- Turning ring of a reducer's crossed roller bearing; it carries the output gear and the robot's arm.
- Datum: the plane of the roller centres, forward positive.
- 36 rollers, 6 × 5.8 mm, alternately slanted, on an 85 mm circle. The outer ring's bore is 86 mm.
- Output gear: seats at +12.5 mm and has a 68 mm spigot, 3 mm long. Sixteen M4 bolts on a 77 mm circle, the first at 11.25 degrees, and four M3 screws at 0, 90, 180 and 270 degrees, reaching 5.2 mm in, hold it.
- A seal for an 84 mm shaft sits between +5.5 and +10.5 mm and is pushed on from the front.
- A toothed tube, 64 mm across, is passed through from behind. Its thin floor lies at −6 mm and can move forward by 0.5 mm.
- 9.72 kN axial, 6.87 kN radial or 258 N m tilting; 69 rpm at most.
- Yearly need: 10,000.

The ring needs hard running surfaces and tough threads in one piece. 100Cr6 is forged, tempered to 30 HRC, turned and tapped. Then only the raceway and the seal's track are induction hardened to 60 HRC; these and the pilot bore are ground.

The outside is 84 mm, so the seal runs directly on it. The 20 degree lead at the front edge narrows it only to 82.9 mm, while seal handbooks ask for about 79.5 mm on this shaft, so the free lip could catch on the edge. The seal is therefore pushed on over a tapered cap, centred in the pilot bore, which carries the lead on down to 79.5 mm. The bore is 66 mm, 1 mm clear all round as the toothed tube passes. The rear end stops at −5 mm, 1 mm from the thin floor, twice its movement.

A 68 mm pilot bore, 4 mm deep, centres the spigot and leaves 1 mm under it, so the gear seats on its face.

The bolt threads stand above the roller groove. They are 7 mm deep, with the core drilled to 8.5 mm, which leaves about 1.5 mm of steel between the drilled hole and the groove's flank. The groove is a right angle with a 1 mm relief for grinding and grease.

The model, in FreeCAD:

```python
"""Inner ring. Its rear end lies at z = 0 and its front points up; the brief's datum, the plane of the roller centres, is at z = 5."""

import FreeCAD as App
import Part
from FreeCAD import Vector
from math import cos, radians, sin, sqrt, tan

SPLINE_PCD, SPLINE_BOLTS = 77, 16
M4 = 4
M4_DRILL = 3.3
M3 = 3
M3_DRILL = 2.5
SCREWS = 4  # M3, to hold the output gear; midway between bolt holes
THREAD_DEPTH, TAP_DRILL_DEPTH, DRILL_POINT = 7, 8.5, 140
EDGE = 0.3
LEAD_IN = 0.5
REGISTER_H = 1
SPIGOT_D = 68
OUTER_H, INNER_D = 17.5, 84
NECK_H = 2  # the inner ring stands this far out of the outer one
DIAPHRAGM_GAP = 1
INNER_RISE = REGISTER_H + DIAPHRAGM_GAP
INNER_H = OUTER_H + NECK_H - INNER_RISE
INNER_BORE = 66
PILOT_DEPTH = 4
RACE_D, RACE_Z = 85, 7  # pitch circle, and its height in the outer ring
ROLLER_D = 6
ROLLER_PLAY = 0.01  # graded rollers take this up to a light preload
RACE_DEPTH = (ROLLER_D + ROLLER_PLAY) / sqrt(2)  # from the pitch circle to the point of a groove
RELIEF_W, RELIEF_DEPTH = 1, 4.3  # grinding relief and grease channel
SEAL_LEAD = 1.5
SEAL_LEAD_ANGLE = 20


def polar_points(radius, count, start_angle=0):
    angles = [radians(start_angle + i * 360 / count) for i in range(count)]
    return [Vector(radius * cos(a), radius * sin(a), 0) for a in angles]


def bolt_circle(pcd, count):
    """Holes for the host's bolts; the unit's own screws lie between them, on the X and Y axes."""
    return polar_points(pcd / 2, count, start_angle=180 / count)


def screw_circle(pcd):
    return polar_points(pcd / 2, SCREWS)


def half_section(corners):
    """A face in the XZ plane from (radius, height) corners."""
    points = [Vector(x, 0, z) for x, z in corners]
    return Part.Face(Part.makePolygon(points + points[:1]))


def blind_hole(d, depth, core_d=None, core_depth=None):
    """A chamfered hole going down from z = 0 that ends in the drill's point; a tapped one goes on at its core size."""
    core = [(core_d / 2, -depth), (core_d / 2, -core_depth)] if core_d else []
    corners = [(0, 0), (d / 2 + EDGE, 0), (d / 2, -EDGE), (d / 2, -depth), *core]
    r, z = corners[-1]
    section = half_section([*corners, (0, z - r / tan(radians(DRILL_POINT / 2)))])
    return section.revolve(Vector(0, 0, 0), Vector(0, 0, 1), 360)


def raceway(side, land_d, z):
    """Corners of a 90 degree groove, from below upward; side is 1 in the outer ring and -1 in the inner."""
    pitch = RACE_D / 2
    mouth = RACE_DEPTH - abs(land_d / 2 - pitch)
    lower = [(land_d / 2, -mouth), (pitch + side * (RACE_DEPTH - RELIEF_W / 2), -RELIEF_W / 2), (pitch + side * RELIEF_DEPTH, -RELIEF_W / 2)]
    return [(r, z + h) for r, h in lower] + [(r, z - h) for r, h in reversed(lower)]


r, bore, pilot = INNER_D / 2, INNER_BORE / 2, SPIGOT_D / 2
lead = SEAL_LEAD * tan(radians(SEAL_LEAD_ANGLE))
for_bolt, for_screw = blind_hole(M4, THREAD_DEPTH, M4_DRILL, TAP_DRILL_DEPTH), blind_hole(M3, THREAD_DEPTH, M3_DRILL, TAP_DRILL_DEPTH)
section = half_section([(r - EDGE, 0), (r, EDGE), *raceway(-1, INNER_D, RACE_Z - INNER_RISE), (r, INNER_H - SEAL_LEAD),
                        (r - lead, INNER_H), (pilot + EDGE, INNER_H), (pilot, INNER_H - EDGE), (pilot, INNER_H - PILOT_DEPTH),
                        (bore, INNER_H - PILOT_DEPTH - (pilot - bore)), (bore, LEAD_IN), (bore + LEAD_IN, 0)])
ring = section.revolve(Vector(0, 0, 0), Vector(0, 0, 1), 360)

top = Vector(0, 0, INNER_H)
holes = [for_bolt.translated(p + top) for p in bolt_circle(SPLINE_PCD, SPLINE_BOLTS)]
holes += [for_screw.translated(p + top) for p in screw_circle(SPLINE_PCD)]

result = ring.cut(holes)
Part.show(result)
```
